Under a router's gantry a steel tube, 100 mm wide and 50 high, runs across the machine and is pushed at its middle by the drive screw. Each end of the tube needs a piece that joins its top to a gantry saddle above. 300 a year.

Datum: the centre of the joint, x along the tube, y across it. The tube's middle lies on y = 0 and its end at x = 40.

The saddle is flat steel, 19 mm thick, with through threads M10 at x = ±25, y = ±65. Screws go in from below, beside the tube.

A stalled drive brings 1.2 kN along y and 360 N m about the vertical. The joint has to be flat, or it will twist the saddle and bind the guides. The beam comes off for service.

The screws sit outside the tube's width, so the piece is a plain plate across the tube: S235 flat bar, 160 x 80 mm, sawn and welded on top. Its outer edge ends level with the tube.

Four 11 mm holes match the saddle. They lie 15 mm from the tube's side, so a 16 mm screw head leaves 7 mm for the weld.

Welding pulls the bar out of flat. Its top is therefore milled afterwards, to 14 mm, and the holes are made last, in a jig. An M10 x 30 screw then has 16 mm of thread in the saddle.

The screws sit 70 mm from the centre. 360 N m puts 1.3 kN on each, and the thrust adds 0.3 kN. At 25 kN of preload and 0.15 friction each holds 3.7 kN, so the joint does not slip.

The model, in build123d:

```python
"""Tie flange."""

from typing import NamedTuple
from build123d import *

UP = Vector(0, 0, 1)
SIDES = (-1, 1)
CUT = Mode.SUBTRACT
CLEARANCE = {3: 3.4, 4: 4.5, 5: 5.5, 6: 6.6, 8: 9, 10: 11, 12: 13.5}
COUNTERBORE = {5: 9.5, 6: 11, 8: 14}
TIE_FLANGE_W, TIE_FLANGE_L, TIE_FLANGE_T, TIE_BOLTS = 80, 160, 14, (50, 130)


class Holes(NamedTuple):
    """Like holes: mouths, drilling direction, drill, depth of the full diameter, thread and counterbore."""
    at: list
    way: Vector
    d: float
    depth: float
    blind: bool = False
    tap: int = 0
    tap_depth: float = 0
    head: float = 0
    sunk: float = 0
    reamed: bool = False

    def mirrored(self, plane):
        flip = lambda v: Vector(v) - plane.z_dir * 2 * Vector(v).dot(plane.z_dir)
        return self._replace(at=[flip(p) for p in self.at], way=flip(self.way))


def clear(m, at, way, through, sunk=0):
    return Holes(at, way, CLEARANCE[m], through, head=COUNTERBORE[m] if sunk else 0, sunk=sunk)


def four(dx, dy, z, x=0, y=0):
    return [(x + i * dx / 2, y + j * dy / 2, z) for i in SIDES for j in SIDES]


TIE_FLANGE_HOLES = clear(10, four(*TIE_BOLTS, 0), UP, TIE_FLANGE_T)
HANGING = (Align.CENTER, Align.CENTER, Align.MAX)


def drill(*groups):
    for g in groups:
        mouths = lambda down=0: Locations(*[Plane(Vector(p) + g.way * down, z_dir=-g.way) for p in g.at])
        with mouths():
            Cylinder((g.tap or g.d) / 2, g.tap_depth or g.depth, align=HANGING, mode=CUT)
            if g.sunk:
                Cylinder(g.head / 2, g.sunk, align=HANGING, mode=CUT)
            if g.blind:
                Cylinder(g.d / 2, g.depth, align=HANGING, mode=CUT)
        if g.blind:
            with mouths(g.depth):
                Cone(0, g.d / 2, 0.3 * g.d, align=HANGING, mode=CUT)


def slab(xs, ys, zs, mode=Mode.ADD):
    """A box between limits; a single number is a centred width."""
    spans = [s if isinstance(s, tuple) else (-s / 2, s / 2) for s in (xs, ys, zs)]
    with Locations(tuple((a + b) / 2 for a, b in spans)):
        Box(*(abs(b - a) for a, b in spans), mode=mode)


with BuildPart() as flange:
    slab(TIE_FLANGE_W, TIE_FLANGE_L, (0, TIE_FLANGE_T))
    drill(TIE_FLANGE_HOLES)

result = flange.part
```
